- Carries a fin's shaft through a hull wall and keeps the water out.
- Datum: the outer face of a steel port in the hull; positive is outward.
- The port has a bore of 20.1 mm, 11 mm long, and a step for an O-ring of 20 × 2 mm at its mouth. Three M3 threads lie on a 31 mm circle; the face is 39 mm wide.
- Two 688 bearings, 8 × 16 × 5 mm, with a 5 mm spacer between them, reach from −11 to +4 mm.
- A shaft seal, 10 × 18 × 4 mm, follows from +4 to +8 mm.
- A clip 12.3 mm wide on the shaft's inner end, at −12.5 mm, must keep a pull on the fin from drawing the shaft out.
- Worst load: 118 N across the shaft at +31.5 mm. Water pressure 15 kPa.
- Ten a year; removable from outside.

Bearings and seal must share one axis, or the lip wears and leaks. A turned housing takes both seats in one chucking. It is 6061, anodised against the water.

The body is 20 mm in diameter and slides into the port with 0.1 mm of play. That leaves 2 mm of wall round the bearings, whose load is 118 × 40 / 10 = 472 N on the outer one. The nose is 22 mm wide, again 2 mm round the seal.

At the inner end a lip narrows the bore to 11.2 mm. It stops the inner bearing, and the 12.3 mm clip can't pass it, so a hard pull ends on the housing and not on press fits.

A flange, 39 mm wide and 4 mm thick, lies on the port's face and closes the O-ring's groove. Three countersunk M3 screws sit flush in it. Lead-ins at bearing seats, seal seat and body ease pressing and spare the O-ring.

The model, in CadQuery:

```python
"""Seal housing. z runs outward along the shaft; the port's outer face, the datum, is at z = 64.5."""

import math
import cadquery as cq

HOUSING_S, HOUSING_D, HOUSING_LIP, HOUSING_LIP_D = 52.5, 20, 1, 11.2  # the shaft's clip is wider than the lip, so a pull can't draw the bearings out
HOUSING_FLANGE_S, HOUSING_FLANGE, HOUSING_FLANGE_D, HOUSING_PCD = 64.5, 4, 39, 31
HOUSING_FACE_S = HOUSING_FLANGE_S + HOUSING_FLANGE
HOUSING_SCREWS = [(HOUSING_PCD / 2 * math.cos(a), HOUSING_PCD / 2 * math.sin(a)) for a in map(math.radians, (0, 120, 240))]
LIP_SEAL_D, LIP_SEAL_WIDE, HOUSING_NOSE_D = 18, 4, 22  # shaft seal 10 x 18 x 4
SHOULDER_S = 68.5
HOUSING_NOSE_S = SHOULDER_S + LIP_SEAL_WIDE
CLEARANCE = {2: 2.4, 3: 3.4, 4: 4.5}
SUNK_HEAD = {3: 6.72, 4: 8.96}
B688 = (8, 10.6, 16, 5)
JOINT_SEAT_D = B688[2] - 0.01
LEAD_IN = 0.4

HOUSING_BORE = [(LIP_SEAL_D / 2 + LEAD_IN, HOUSING_NOSE_S), (LIP_SEAL_D / 2, HOUSING_NOSE_S - 2 * LEAD_IN), (LIP_SEAL_D / 2, SHOULDER_S),
                (JOINT_SEAT_D / 2 + LEAD_IN, SHOULDER_S), (JOINT_SEAT_D / 2, SHOULDER_S - LEAD_IN), (JOINT_SEAT_D / 2, HOUSING_S + HOUSING_LIP),
                (HOUSING_LIP_D / 2, HOUSING_S + HOUSING_LIP), (HOUSING_LIP_D / 2, HOUSING_S)]
HOUSING_SIDE = [(HOUSING_D / 2 - LEAD_IN, HOUSING_S), (HOUSING_D / 2, HOUSING_S + 2 * LEAD_IN), (HOUSING_D / 2, HOUSING_FLANGE_S), (HOUSING_FLANGE_D / 2, HOUSING_FLANGE_S)]
HOUSING_NOSE = [(HOUSING_FLANGE_D / 2, HOUSING_FACE_S), (HOUSING_NOSE_D / 2, HOUSING_FACE_S), (HOUSING_NOSE_D / 2, HOUSING_NOSE_S)]

housing = (
    cq.Workplane("XZ")
    .polyline(HOUSING_SIDE + HOUSING_NOSE + HOUSING_BORE)
    .close()
    .revolve(360, (0, 0), (0, 1))
    .copyWorkplane(cq.Workplane("XY", origin=(0, 0, HOUSING_FACE_S)))
    .pushPoints(HOUSING_SCREWS)
    .cskHole(CLEARANCE[3], SUNK_HEAD[3], 90)
)

result = housing
```
